A tray rack hangs its lower tray from the upper one by two side pieces, left and right alike. Datum is the middle of the side's lower edge, on its outer face.

Two flat steel bars, 25 mm wide, lie under the lower edge with their centres 48 mm ahead and behind. Two more lie on the upper edge, 267 mm higher. The side is joined to all four. Inward, the trays leave 30 mm of room.

The lower tray with its dishes and bars weighs about 13 kg; with the dishes at one end, one side takes 100 N. A stop pushes the tray forward with 18 N. A 3 mm sensor lead runs down the inner face, is clipped near both ends, and leaves through the bottom by a grommet for a 12 mm hole. Guests reach past it, food drips on it, and it is wiped wet. 300 a year.

Food and wet cloths call for stainless, and 304 can be left unpainted. The 100 N is nothing for sheet of any useful thickness. The side has to be stiff against sway and have no sharp edge for a guest's hand.

So it is a shallow pan of 2 mm sheet, laser-cut and bent on all four sides. The upright lips are 16 mm deep and stiffen it. The top and bottom flanges are 28 mm deep, inside the 30 mm of room, and lie flat on the bars for welding. At 126 mm wide, the pan spans both bars. The lips stop short of the flanges, so the bends don't meet in the corners.

A window of 86 x 144 mm saves 0.2 kg. Two 4.5 mm holes, 22 mm from each end, take the lead's clips, and the grommet sits in the lower flange.

Bending alone doesn't make the side safe to touch: the laser leaves the window's rim, the free edges of lips and flanges, and the open corners square, and a guest's hand can reach them. So every cut edge is deburred and rounded to 0.5 mm on the flat blank, before it is bent, while both faces are easy to reach. That would still leave a point at each of the eight free corners of lips and flanges, so the laser cuts these to a radius of 3 mm.

The model, in FreeCAD:

```python
"""Rack side. A shallow pan with a window, and a hole for the range sensor's lead in its lower flange. The outer face lies on z = 0, the lower edge on y = 0."""

import math
import FreeCAD as App
import Part
from FreeCAD import Vector

CLEAR = {3: 3.4, 4: 4.5, 5: 5.5, 6: 6.6, 8: 9}  # clearance holes by thread
FLANGE_T = 6
SHEET_T = 2
TRAY_Z = (1000, 728)
BAR_T = 5
SIDE_W, SIDE_LIP, SIDE_FLANGE, SIDE_WINDOW, SIDE_WINDOW_Z = 126, 16, 28, (86, 144), 114
SIDE_H = TRAY_Z[0] - BAR_T - TRAY_Z[1]
SIDE_SCREW_Z, SIDE_GROMMET, SIDE_GROMMET_AT = 22, (8, 12, 16), 16  # a screw near each end of a rack side


def holes(places, d, depth=4 * FLANGE_T):
    """Round cutters that reach as far to each side of their places."""
    cutter = Part.makeCylinder(d / 2, depth, Vector(0, 0, -depth / 2))
    return [cutter.transformed(place.toMatrix()) for place in places]


def bent_section(t, width, height):
    """The section of sheet that is bent up at both sides, with an inside radius of one thickness. It stands on the x axis, in the XZ plane."""
    x, z = width / 2 - 2 * t, 2 * t  # centre of a bend
    m = math.sqrt(0.5)
    edges = []
    # the outside from left to right, then the inside back
    for r, s in ((2 * t, 1), (t, -1)):
        points = [
            Vector(-s * (x + r), 0, height),
            Vector(-s * (x + r), 0, z),
            Vector(-s * (x + r * m), 0, z - r * m),
            Vector(-s * x, 0, z - r),
            Vector(s * x, 0, z - r),
            Vector(s * (x + r * m), 0, z - r * m),
            Vector(s * (x + r), 0, z),
            Vector(s * (x + r), 0, height),
            Vector(s * (x + 3 * t - r), 0, height),
        ]
        edges += [
            Part.LineSegment(points[0], points[1]).toShape(),
            Part.Arc(points[1], points[2], points[3]).toShape(),
            Part.LineSegment(points[3], points[4]).toShape(),
            Part.Arc(points[4], points[5], points[6]).toShape(),
            Part.LineSegment(points[6], points[7]).toShape(),
            Part.LineSegment(points[7], points[8]).toShape(),
        ]
    return Part.Face(Part.Wire(edges))


def top_corners(shape, t, height):
    """The short edges across the sheet at the top of a bent part."""
    return [e for e in shape.Edges if abs(e.CenterOfMass.z - height) < 1e-4 and abs(e.Length - t) < 1e-4]


SIDE_SCREWS = [App.Placement(Vector(0, y, 0), App.Rotation()) for y in (SIDE_H - SIDE_SCREW_Z, SIDE_SCREW_Z)]
SIDE_HOLE = App.Placement(Vector(0, 0, SIDE_GROMMET_AT), App.Rotation(Vector(1, 0, 0), 90))

t = SHEET_T
# Every cut edge is deburred and rounded to 0.5 mm on the flat blank, which isn't drawn
lips = bent_section(t, SIDE_W, SIDE_LIP)
lips.translate(Vector(0, 3 * t, 0))
lips = lips.extrude(Vector(0, SIDE_H - 6 * t, 0))
lips = lips.makeFillet(3, top_corners(lips, t, SIDE_LIP))  # no points for a guest's hand

flanges = bent_section(t, SIDE_H, SIDE_FLANGE)
flanges.rotate(Vector(0, 0, 0), Vector(0, 0, 1), 90)
flanges.translate(Vector(3 * t - SIDE_W / 2, SIDE_H / 2, 0))
flanges = flanges.extrude(Vector(SIDE_W - 6 * t, 0, 0))
flanges = flanges.makeFillet(3, top_corners(flanges, t, SIDE_FLANGE))

side = lips.fuse(flanges).removeSplitter()

window = Part.makeBox(*SIDE_WINDOW, t, Vector(-SIDE_WINDOW[0] / 2, SIDE_WINDOW_Z - SIDE_WINDOW[1] / 2, 0))
window = window.makeFillet(5, [e for e in window.Edges if abs(e.Length - t) < 1e-4])
side = side.cut([window] + holes(SIDE_SCREWS, CLEAR[4]) + holes([SIDE_HOLE], SIDE_GROMMET[1]))

result = side
Part.show(result)
```
